The front half of a delivery robot's base needs a cover, 2,000 a year, that keeps hands and dirt off wheels and boards and slides off forward under a cabinet whose underside is at z = 267, once the bumper is off and the lidar is drawn out downward. From the floor between the drive wheels (x across, y rearward, z up, mm) it is held by M4 screws on standoffs topping out at (±202, −120, 204) and (±202, −22, 254), which are screwed to a plate from below and slide out with the cover, and under that plate at (±226, −22, 93); it meets a rear cover at y = −5 and a bumper 102 high that ends at y = −144, but for tails at x = ±235.5 that run on inside the skirt to y = −132, and that moves back 7.5 and up to 2.5 sideways, clears 20 mm posts at (±70, −68), and carries a speaker cover by 3.5 mm tapping screws at (±138, −96) and (±74, −136). A lidar on a 56 mm square base at (0, −213) looks out above z = 212, two depth cameras look through (±66, −264, 175), 16° outward and 28° up, each with an 88 × 25 × 2 pane glued inside the wall, and the width limit is 489.

This is a large shell with many openings, so I mould it in ABS with 3 mm walls, drafted 0.6° so that the cavity lifts off the top.

- The deck lies at z = 211, just under the lidar's view, and slopes up to 262 at the rear, 5 mm below the cabinet.
- A scoop in the front turns the wall square to each camera. Each window is 80 × 19 mm with a bevelled rim, and one slide draws both.
- The top is open to the rear, so the cover passes the posts as it slides forward.
- Screw wells sink to the standoffs. The lugs under the plate have 5.2 mm holes for M4, which take up shrinkage. They jut 18 mm in from the skirt, across the core's way out, so the mould needs a lifter at each.
- At the rear edge the wall thins to a 1.3 mm lip over 6 mm, and the rear cover tucks in behind it.
- The lower front is cut away for the bumper and its 7.5 mm of travel.

The part in build123d (millimetres):

```python
"""Base front cover."""

import math
from functools import cache
from build123d import *

SUB, KEEP = Mode.SUBTRACT, Mode.INTERSECT
SIDES = (1, -1)
HALF_W, FRONT_Y, FRONT_R, CORNER_R = 240, -289, 1300, 86
BACK_Y, BACK_R = 68, 222  # where the round back begins, and its radius
WALL = 3
SHUT_LEAN = 3  # degrees by which the rear end of the bumper's notch leans, where the mould's halves shut
COVE_R = 1.5
CORNER_X, BACK_X = HALF_W - CORNER_R, HALF_W - BACK_R
CORNER_Y = FRONT_Y + FRONT_R - math.sqrt((FRONT_R - CORNER_R) ** 2 - CORNER_X**2)
BOW = math.asin(CORNER_X / (FRONT_R - CORNER_R))
SKIRT_Z, BASE_EDGE_Z, DECK_Z, STEP_EDGE_Z, STEP_Z = 48, 202, 211, 245, 262  # skirt and bumper end straight and are not tucked under, so that the cores draw out
BASE_OUT, BASE_DRAFT, BASE_BEVEL = 1.5, 0.6, 22
STEP_FOOT_Y, STEP_TOP_Y, BASE_SEAM_Y = -82, -48, -5
SEAM_LAP = 6
SEAM_LIP = 1.3
SKIRT_SCREW_X, SKIRT_SCREW_FROM_SEAM, SKIRT_LUG_X, SKIRT_LUG_L = 226, 17, 220, 18  # a lug on each side of the seam is screwed under the chassis
SCOOP_Z, SCOOP_HALF_W, SCOOP_YAW, SCOOP_TILT = 154, (116, 166), 16, 28
DEPTH_WINDOW_AT, DEPTH_WINDOW, DEPTH_BEVEL = (66, -264, 175), (80, 19), (2, 1.5)  # the bevel's width and depth
BUMPER_TOP = 101.6
BUMPER_END_Y = -144
WAIST_NOSE_Y, WAIST_APEX_Y, WAIST_ANGLE, WAIST_HALF_W, WAIST_FLANGE = -182, -202, 32, 186, 30
SPEAKER_X = 115
SPEAKER_Z = 237
LIDAR_Y = -213
LIDAR_BASE = 56
DECK_SCREW = (202, -120)
STEP_SCREW = (202, -22)
SEAM = 0.5
CHASSIS_Z = 93
CHASSIS_TOP = 99
BUMPER_TRAVEL = 7.5
WIDE_HOLE_D = 5.2
DECK_STANDOFF_L = 105
STEP_STANDOFF_L = 155
SEAT_T = 2.5
DECK_SEAT = CHASSIS_TOP + DECK_STANDOFF_L
STEP_SEAT = CHASSIS_TOP + STEP_STANDOFF_L


def sind(angle):
    return math.sin(math.radians(angle))


def cosd(angle):
    return math.cos(math.radians(angle))


def tand(angle):
    return math.tan(math.radians(angle))


def mirrored(points):
    """Points on the +x side, then their twins on the -x side."""
    return [(side * p[0], *p[1:]) for side in SIDES for p in points]


def block(x, y, z):
    """A box between pairs of coordinates."""
    return Solid.make_box(x[1] - x[0], y[1] - y[0], z[1] - z[0], Plane((x[0], y[0], z[0])))


def facing(origin, normal):
    """A sketch plane with its x level, as seen from outside."""
    return Plane(origin, x_dir=Vector(0, 0, 1).cross(Vector(normal)), z_dir=normal)


def slab(plane, width, height, radius, depth, draft=0.0):
    """A rounded rectangle on a plane, drawn out along its normal; it widens by draft."""
    with BuildPart() as p:
        for rise in (0, depth):
            grow = rise * tand(draft)
            with BuildSketch(plane.offset(rise)):
                RectangleRounded(width + 2 * grow, height + 2 * grow, radius + grow)
        loft(ruled=True)
    return p.part


def peg(at, way, d, length, draft=0.0):
    """A round boss, well or pin from its tip, which widens by draft."""
    if draft:
        return Solid.make_cone(d / 2, d / 2 + length * tand(draft), length, Plane(at, z_dir=way))
    return Solid.make_cylinder(d / 2, length, Plane(at, z_dir=way))


def plan(z, inset=0.0):
    """The body's outline at a height, set in all round."""
    r, w, half = CORNER_R - inset, HALF_W - inset, (BOW + math.pi / 2) / 2
    front = lambda side, a: (side * (CORNER_X + r * math.sin(a)), CORNER_Y - r * math.cos(a), z)
    back = lambda side, a: (side * (BACK_X + (BACK_R - inset) * cosd(a)), BACK_Y + (BACK_R - inset) * sind(a), z)
    return Face(Wire([
        Edge.make_three_point_arc(front(-1, BOW), (0, FRONT_Y + inset, z), front(1, BOW)),
        Edge.make_three_point_arc(front(1, BOW), front(1, half), (w, CORNER_Y, z)),
        Edge.make_line((w, CORNER_Y, z), back(1, 0)),
        Edge.make_three_point_arc(back(1, 0), back(1, 45), back(1, 90)),
        Edge.make_line(back(1, 90), back(-1, 90)),
        Edge.make_three_point_arc(back(-1, 90), back(-1, 45), back(-1, 0)),
        Edge.make_line(back(-1, 0), (-w, CORNER_Y, z)),
        Edge.make_three_point_arc((-w, CORNER_Y, z), front(-1, half), front(-1, BOW))]))


def hull(levels, blends=(), smooth=False):
    """The plan lofted through (height, inset) levels, with (height, radius) blends."""
    with BuildPart() as p:
        if len(levels) == 2 and levels[0][1] == levels[1][1]:
            extrude(plan(*levels[0]), levels[1][0] - levels[0][0], dir=(0, 0, 1))
        else:
            loft([plan(*level) for level in levels], ruled=not smooth)
        for z, radius in blends:
            fillet([e for e in p.edges() if all(abs((e @ t).Z - z) < 0.01 for t in (0, 0.5, 1))], radius)
    return p.part


def creases(part, where):
    """The edges at which two faces meet at an angle, as far as their middles pass the test."""
    faces = {}
    for face in part.faces():
        for edge in face.edges():
            faces.setdefault(edge, []).append(face)
    return [e for e, pair in faces.items() if len(pair) == 2 and where(e @ 0.5) and pair[0].normal_at(e @ 0.5).get_angle(pair[1].normal_at(e @ 0.5)) > 3]


def outline(plane, points, radii):
    """A polygon with a radius at each corner."""
    with BuildSketch() as s:
        Polygon(*points, align=None)
        for point, radius in zip(points, radii):
            if radius:
                fillet(s.vertices().sort_by_distance((*point, 0))[0], radius)
    return plane * s.sketch.face()


def base_inset(z):
    return -BASE_OUT + (z - SKIRT_Z) * tand(BASE_DRAFT)


def base_body(edge, top, wall):
    """The base's drafted wall, bevelled in to a flat top."""
    low, e, t = SKIRT_Z - 10 - wall, edge - wall * 0.55, top - wall
    return hull([(low, base_inset(low) + wall), (e, base_inset(e) + wall), (t, BASE_BEVEL + wall * 0.3)], [(t, 24 - wall), (e, 5 - wall)])


def depth_plane(side=1):
    """The wall of the scoop at a depth window."""
    x, y, z = DEPTH_WINDOW_AT
    return facing((side * x, y, z), (side * sind(SCOOP_YAW) * cosd(SCOOP_TILT), -cosd(SCOOP_YAW) * cosd(SCOOP_TILT), sind(SCOOP_TILT)))


def scoop(wall):
    """The hollow that lets the two depth cameras look out and up."""
    face = depth_plane().offset(-wall)
    back = lambda x, z: face.origin.Y - ((x - face.origin.X) * face.z_dir.X + (z - face.origin.Z) * face.z_dir.Z) / face.z_dir.Y
    levels = []
    for z, half_w in zip((SCOOP_Z - wall, DECK_Z + 9), SCOOP_HALF_W):
        x = half_w + wall * 0.8
        half = [(x, back(x, z)), (x + (back(x, z) + 420) * 0.9, -420)]
        levels.append(outline(Plane.XY.offset(z), [(0, back(0, z)), *half, *[(-u, v) for u, v in half[::-1]]], (70 - wall, 30 + wall, 0, 0, 30 + wall)))
    with BuildPart() as p:
        loft(levels, ruled=True)
        fillet([e for e in p.edges().group_by(Axis.Z)[0] if e.center().Y > -410], 8 + wall)
    return p.part


def step_cut(wall):
    """All that lies ahead of the slope up to the rear deck."""
    run = (STEP_TOP_Y - STEP_FOOT_Y) / (STEP_Z - DECK_Z)
    y = lambda z: STEP_FOOT_Y + (z - DECK_Z) * run + wall * math.hypot(1, run)
    with BuildPart() as p:
        extrude(outline(Plane.YZ, [(-400, 0), (y(0), 0), (y(300), 300), (-400, 300)], ()), 300, both=True)
    return p.part


def below_deck(wall):
    """What the low deck, its bevel, the scoop and the slope up to the rear deck leave standing."""
    top, fall = DECK_Z - wall, (DECK_Z - BASE_EDGE_Z) / BASE_BEVEL
    with BuildPart() as p:
        add(hull([(-10, -20), (top - fall * (BASE_BEVEL + 20 + wall * 0.3), -20), (top, BASE_BEVEL + wall * 0.3)], [(top, 24 - wall)]))
        add(scoop(wall), mode=SUB)
        fillet([e for e in creases(p.part, lambda at: at.Z > top - 18 and at.Y < -200 and abs(at.X) < HALF_W) if min((e @ 0).Z, (e @ 1).Z) > 180], 16 - wall)
        add(block((-300, 300), (-400, 400), (0, 300)) - step_cut(wall))
    return p.part


def base_front_body(wall):
    with BuildPart() as p:
        add(base_body(STEP_EDGE_Z, STEP_Z, wall))
        add(below_deck(wall), mode=KEEP)
        fillet([e for e in creases(p.part, lambda at: abs(at.Y - STEP_FOOT_Y) < 20 and at.Z > 190) if abs((e @ 0).X - (e @ 1).X) > 1], 10 + wall)
        fillet(creases(p.part, lambda at: at.Z > SCOOP_Z - 14), COVE_R if wall else 3)
    return p.part


def waist_plan(z, inset, back=10):
    """The outline of the speaker cover, or waist: a wedge behind the lidar."""
    y = lambda x: WAIST_APEX_Y + inset / cosd(WAIST_ANGLE) + x * tand(WAIST_ANGLE)
    nose, w = WAIST_NOSE_Y + inset, WAIST_HALF_W - inset
    half = [((nose - y(0)) / tand(WAIST_ANGLE), nose), (w, y(w)), (w, back)]
    r = max(24 - inset, 4)
    return outline(Plane.XY.offset(z), [*half, *[(-x, v) for x, v in half[::-1]]], (r + 16, r, 0, 0, r, r + 16))


def speaker_plane(side=1):
    """The waist's wall at a speaker."""
    return facing((side * SPEAKER_X, WAIST_APEX_Y + SPEAKER_X * tand(WAIST_ANGLE), SPEAKER_Z), (side * sind(WAIST_ANGLE), -cosd(WAIST_ANGLE), 0))


def speaker_screws():
    return [tuple(speaker_plane(side).from_local_coords((u, 0, -17)))[:2] for side in SIDES for u in (-38, 38)]


def wells(places, floor, way, d, draft=1.5):
    """Screw wells from their floor outward."""
    return [peg((x, y, floor), (0, 0, way), d, 70, draft) for x, y in places]


def screw_holes(places, z, d):
    return [peg((x, y, z - 6), (0, 0, 1), d, 12) for x, y in places]


def skirt_screws(way):
    """Behind the seam, or with -1 ahead of it."""
    return mirrored([(SKIRT_SCREW_X, BASE_SEAM_Y + way * SKIRT_SCREW_FROM_SEAM)])


def skirt_lugs(way):
    return [block(sorted((math.copysign(SKIRT_LUG_X, x), math.copysign(HALF_W + 10, x))), (y - SKIRT_LUG_L / 2, y + SKIRT_LUG_L / 2), (CHASSIS_Z - WALL, CHASSIS_Z)) for x, y in skirt_screws(way)]


def skirt_holes(way):
    return [peg((x, y, CHASSIS_Z), (0, 0, -1), WIDE_HOLE_D, WALL + 1) for x, y in skirt_screws(way)]


@cache
def base_front_skin():
    with BuildPart() as p:
        add(base_front_body(0))
        add(wells(mirrored([DECK_SCREW]), DECK_SEAT + SEAT_T, 1, 8), mode=SUB)
        add(wells(mirrored([STEP_SCREW]), STEP_SEAT + SEAT_T, 1, 8), mode=SUB)
        add([peg((x, y, DECK_Z - 11), (0, 0, 1), 2.7, 12, 0.5) for x, y in speaker_screws()], mode=SUB)
    return p.part


@cache
def base_front_room():
    with BuildPart() as p:
        add(base_front_body(WALL))
        add(base_body(STEP_EDGE_Z, STEP_Z, SEAM_LIP) & block((-300, 300), (BASE_SEAM_Y - SEAM_LAP - SEAM, 400), (0, 300)))
        add(skirt_lugs(-1), mode=SUB)
        add([peg((x, y, DECK_SEAT), (0, 0, 1), 13, 8, 2) for x, y in mirrored([DECK_SCREW])], mode=SUB)
        add([peg((x, y, STEP_SEAT), (0, 0, 1), 13, 8, 2) for x, y in mirrored([STEP_SCREW])], mode=SUB)
        add([peg((x, y, DECK_Z - 13), (0, 0, 1), 7, 12, 1) for x, y in speaker_screws()], mode=SUB)
    return p.part


def base_front_trim():
    """Below the skirt, the bumper's notch, and behind the seam."""
    seam, notch = BASE_SEAM_Y - SEAM / 2, BUMPER_END_Y + BUMPER_TRAVEL + SEAM
    points = [(-400, BUMPER_TOP + 1), (notch, BUMPER_TOP + 1), (notch + (BUMPER_TOP + 1 - SKIRT_Z) * tand(SHUT_LEAN), SKIRT_Z), (seam, SKIRT_Z), (seam, 400), (400, 400), (400, -50), (-400, -50)]
    with BuildPart() as p:
        extrude(outline(Plane.YZ, points, ()), 400, both=True)
    return p.part


def base_front_openings():
    """For the lidar and the screws; the top is open to the back, so that the cover slides off past the posts with the cabinet in place."""
    with BuildPart() as p:
        add(slab(Plane((0, LIDAR_Y, DECK_Z - 8)), LIDAR_BASE + 1, LIDAR_BASE + 1, 4.5, 12))
        loft([waist_plan(DECK_Z - 8, WAIST_FLANGE + 2), waist_plan(STEP_Z + 4, WAIST_FLANGE + 4)], ruled=True)
        add(screw_holes(mirrored([DECK_SCREW]), DECK_SEAT, 4.5) + screw_holes(mirrored([STEP_SCREW]), STEP_SEAT, 4.5) + skirt_holes(-1))
    return p.part


def depth_openings():
    """Both depth windows with their bevelled rims, drawn out to the front."""
    (w, h), (wide, deep) = DEPTH_WINDOW, DEPTH_BEVEL
    with BuildPart() as p:
        for side in SIDES:
            wall = depth_plane(side)
            for back, grow in ((8, -0.2), (deep, 0), (-0.1, wide), (-90, wide + 2)):
                with BuildSketch(Plane(wall.origin + Vector(0, back, 0), wall.x_dir, wall.z_dir)):
                    RectangleRounded(w + 2 * grow, h + 2 * grow, 6 + grow)
            loft(ruled=True)
    return p.part


with BuildPart() as p:
    add(base_front_skin())
    add(base_front_room(), mode=SUB)
    add(base_front_trim(), mode=SUB)
    add(base_front_openings(), mode=SUB)
    add(depth_openings(), mode=SUB)

result = p.part
```
